- Houses a robot's 300 W vacuum blower and leads all its air through an exhaust filter.
- Datum: blower axis at the chamber's rear wall; z aft, x up.
- Blower: 115 long; fan 106 diameter, motor 70; behind these 115 a boss, 30 diameter, stands out by 9. A 4 mm squeezed sponge ring at each end holds it; the rear ring is 60 outside.
- Air enters through a 44 mm hole. Foam 8 thick lines the space round the motor.
- M4 screws from behind: x = ±50, y = ±69. The flange is bedded in sealant on the chamber's wall.
- Filter: 70 high, 110 wide, 15 thick, centred at x = 18, drawn out aft. The air pushes it aft too; a bar of the grille on the drum keeps it on its seat.
- Outer drum's inner face: radius 223.5 about an upright axis at z = -55. A sponge gasket, 4 when squeezed, seals the can to it round the drum's opening, which is 118 wide and 72 high, centred at x = 18.
- The motor's lead leaves toward -y at z = 102, through a bush for a 10 mm hole in a wall 5 thick.
- Warm air with carbon dust; 20 a year.

A round can, a spoked wall and a filter box with a curved rim would need several sheet parts and seams. Powder printing makes them as one closed piece without a tool.

The bore is 108 mm, 1 mm clear round the fan. It is 115 + 2 × 4 = 123 mm deep, so tightening the flange squeezes both sponge rings to 4 mm. A raised collar centres the rear ring.

Six spokes, 6 mm wide, cross the end wall's air ring between 70 and 92 mm diameter. That leaves about 2,400 mm², more than the inlet's 1,520 mm².

Behind it, the filter sits on a 5 mm ledge. The box walls are 7 mm thick, so their rim gives the gasket a face, cut to a radius of 219.5 mm to follow the drum. The box's sides stop at y = ±62, and a driver passes beside them to the flange screws.

Walls round the blower are 3 mm, and 5 mm in a boss round the lead's hole, to suit its bush. Their temperature on a long run is to be tested.

The model, in OpenSCAD:

```openscad
/*
Blower can. All the air goes along the motor, between the spokes of the end wall,
and through the exhaust filter in a box whose rim follows the drum.
*/

$fn = 192;
eps = 0.01;

SKIN = 1.5;
DRUM_R = 225;
FLAT = 25;
GRILLE_Z = 573;
CHAMBER_X = [-63, 80];
SQUEEZED = 4;
BLOWER_Z = 555;
BLOWER_SCREW = [50, 69];
CAN_D = 114;
CAN_WALL = 3;
CAN_FLANGE = 6;
BLOWER_L = 115;
LINER_T = 8;
MOTOR_CASE_D = 70;
BLOWER_TERMINAL = [45, 98];
LEAD_HOLE = 10;
LEAD_BOSS = [18, 5];
EXHAUST_FILTER = [70, 110, 15];
EXHAUST_WALL = 7;
EXHAUST_LEDGE = 5;
CAN_END = 4;
CAN_SPOKES = 6;
SPOKE_W = 6;
PLENUM = 8;
CLEAR_4 = 4.5;

CAN_L = BLOWER_L + 2 * SQUEEZED;
CAN_BORE = CAN_D - 2 * CAN_WALL;
EXHAUST_X = GRILLE_Z - BLOWER_Z;
EXHAUST_SEAT = CAN_L + CAN_END + PLENUM + CAN_WALL;
CAN_TO_TAIL = FLAT + DRUM_R - CHAMBER_X[1];

u = BLOWER_SCREW[0];
v = BLOWER_SCREW[1];
bore = CAN_BORE;
end = CAN_L + CAN_END;
liner = CAN_BORE - 2 * LINER_T;

module rectangle(size, r) {
    offset(r) square([size[0] - 2 * r, size[1] - 2 * r], center = true);
}

// The exhaust filter's edge, grown by a margin.
module exhaust_outline(margin) {
    translate([EXHAUST_X, 0])
        rectangle([EXHAUST_FILTER[0] + 2 * margin, EXHAUST_FILTER[1] + 2 * margin], 3);
}

// The inside of the drum, lying across the can.
module drum() {
    translate([-CAN_D, 0, 0])
        rotate([90, 0, 90])
            linear_extrude(2 * CAN_D)
                hull()
                    for (i = [-1, 1])
                        translate([0, i * FLAT - CHAMBER_X[1]])
                            circle(DRUM_R - SKIN - SQUEEZED, $fn = 720);
}

module body() {
    linear_extrude(CAN_FLANGE) rectangle([2 * (u + 12), 2 * (v + 8)], 8);
    cylinder(d = CAN_D, h = EXHAUST_SEAT);
    translate([0, 0, CAN_L])
        linear_extrude(CAN_TO_TAIL - CAN_L) exhaust_outline(EXHAUST_WALL);
}

// The bore, the motor's collar and the plenum behind the end wall.
module inside() {
    rotate_extrude()
        polygon([
            for (p = [
                [0, -eps], [bore + 2, -eps], [bore + 2, 0], [bore, 1], [bore, CAN_L],
                [66, CAN_L], [66, CAN_L - 3], [60.4, CAN_L - 3], [60.4, CAN_L],
                [34, CAN_L], [34, end], [bore, end], [bore, end + PLENUM], [0, end + PLENUM]
            ]) [p[0] / 2, p[1]]
        ]);
}

module air_openings() {
    translate([0, 0, CAN_L - eps])
        linear_extrude(CAN_END + 2 * eps)
            difference() {
                circle(d = liner);
                circle(d = MOTOR_CASE_D);
                for (i = [0 : CAN_SPOKES - 1])
                    rotate(i * 360 / CAN_SPOKES)
                        translate([liner / 2, 0])
                            square([liner / 2, SPOKE_W], center = true);
            }
}

module exhaust_opening() {
    translate([0, 0, end])
        linear_extrude(EXHAUST_SEAT - end + eps) exhaust_outline(-EXHAUST_LEDGE);
    translate([0, 0, EXHAUST_SEAT])
        linear_extrude(CAN_TO_TAIL - EXHAUST_SEAT + eps) exhaust_outline(0);
}

module at_blower_lead() {
    translate([0, -(CAN_D - CAN_WALL + LEAD_BOSS[1]) / 2, SQUEEZED + BLOWER_TERMINAL[1]])
        rotate([90, 0, 0])
            children();
}

// A plain hole that starts just above its seat.
module hole(d, depth = 10) {
    translate([0, 0, -depth]) cylinder(d = d, h = depth + 0.5);
}

difference() {
    union() {
        difference() {
            intersection() {
                body();
                drum();
            }
            inside();
            air_openings();
            exhaust_opening();
        }
        at_blower_lead()
            translate([0, 0, -LEAD_BOSS[1]])
                cylinder(d = LEAD_BOSS[0], h = LEAD_BOSS[1]);
    }
    at_blower_lead() hole(LEAD_HOLE);
    for (i = [-1, 1], j = [-1, 1])
        translate([i * u, j * v, CAN_FLANGE]) hole(CLEAR_4);
}
```
